Inside each stern buoyancy block of a subsea vehicle is a pocket 605 mm deep, whose after part has to be filled with something that floats at 2,000 m and weighs under 480 kg/m³. In mm from the vehicle's lift point, x aft and y outward, the pocket's narrow end is bounded by y = 56 and 1,044, x = 1,664 and the slanting line x + y = 2,171; a neighbouring filler ends at x = 557. A round wall of 268 mm radius about (885, 790) stands in it, joined to the outer side by a solid wall from x = 734 to 1,036, and 30 mm tubes pass at (1290, 115) and (1285, 655). The cast walls scatter by a few mm, port and starboard blocks are mirror images, and we build eight stern blocks a year.

Syntactic foam of 435 kg/m³ bears the depth, but a thick block of it doesn't cure soundly in one pour. The filling is therefore a stack of flat slabs, each 100 mm thick; six of them leave 5 mm of the pocket's 605 mm for paste.

The outline is the pocket's narrow end drawn in by 5 mm all round. That gap takes up the casting's scatter and is filled with syntactic paste, so no void is left for the sea to crush. The tubes get 40 mm holes for the same reason. Where the round wall joins the outer side, the slab is open, so it drops over both.

Every slab has the same outline with upright edges, and is routed in one setting. Being flat, it can be turned over for the other side of the vehicle, so one program serves all 48 a year. A slab weighs about 30 kg, which two people can lower by hand.

CAD program (build123d, mm):

```python
"""Stern core."""

from math import hypot, radians, sqrt, tan
from build123d import *

FLOAT_H = 700
BOW, STERN, HALF_BEAM, STERN_CUT = 1520, 1720, 1100, 570
CORNER_R = 120
NOTCH_X = 1410
NOTCH_Y = 560
WELL_X, WELL_Y = 280, 160
OPENING_X = 885
OPENING_Y = 790
OPENING_D = 400
RODS = [(95, 340, 75), (490, 85, 75), (95, 740, 90), (1290, 115, 90), (1285, 655, 90)]  # x, y and recess, in each module
SLEEVE_D = 30
SHELL_WALL, CORE_T, CORE_LAYERS = 45, 100, 6  # a cast shell on routed cores, as thick foam doesn't cure in one
CORE_SPLIT, CORE_GAP, CORE_R, CORE_THROAT = 560, 5, 12, 280  # the gap takes up the casting's scatter, and is filled with syntactic paste
FLOAT_DRAFT, POCKET_H = 1, CORE_T * CORE_LAYERS + CORE_GAP
POCKET_LEAN, OPENING_LEAN = (h * tan(radians(FLOAT_DRAFT)) for h in (POCKET_H, FLOAT_H))


def corners(sketch, *points):
    return [v for v in sketch.vertices() if any(hypot(v.X - x, v.Y - y) < 0.01 for x, y in points)]


def core_plan(end, inset):
    """The room inside a starboard module; end is -1 at the bow and 1 at the stern, and x counts from the lift point."""
    side = HALF_BEAM - inset
    if end > 0:
        cut = STERN + HALF_BEAM - STERN_CUT - inset * sqrt(2)
        far = [(STERN - inset, inset), (STERN - inset, cut - STERN + inset), (cut - side, side)]
    else:
        far = [(NOTCH_X - inset, inset), (NOTCH_X - inset, NOTCH_Y + inset), (BOW - inset, NOTCH_Y + inset), (BOW - inset, side)]
    with BuildSketch(mode=Mode.PRIVATE) as plan:
        Polygon((inset, WELL_Y + inset), (WELL_X + inset, WELL_Y + inset), (WELL_X + inset, inset), *far, (inset, side), align=None)
        if end > 0:
            with Locations((OPENING_X, OPENING_Y)):
                Circle(OPENING_D / 2 + OPENING_LEAN + inset, mode=Mode.SUBTRACT)
                Rectangle(CORE_THROAT + 2 * (inset - SHELL_WALL), HALF_BEAM, align=(Align.CENTER, Align.MIN), mode=Mode.SUBTRACT)
            fillet([v for v in plan.vertices() if v.Y < HALF_BEAM / 2 and v.X < OPENING_X], CORE_R)
        else:
            fillet(corners(plan, far[-1]), CORNER_R - inset)
            fillet(corners(plan, (WELL_X + inset, WELL_Y + inset), far[1]), CORE_R)
    return plan.sketch


end = 1
keep = Align.MIN

with BuildPart() as core:
    with BuildSketch():
        add(core_plan(end, SHELL_WALL + POCKET_LEAN + CORE_GAP))
        with Locations((CORE_SPLIT, 0)):
            Rectangle(STERN, HALF_BEAM, align=(keep, Align.MIN), mode=Mode.INTERSECT)
            Rectangle(CORE_GAP, 2 * HALF_BEAM, mode=Mode.SUBTRACT)
        with Locations(*[(x, y) for x, y, _ in RODS]):
            Circle(SLEEVE_D / 2 + CORE_GAP, mode=Mode.SUBTRACT)
    extrude(amount=CORE_T)

result = core.part
```
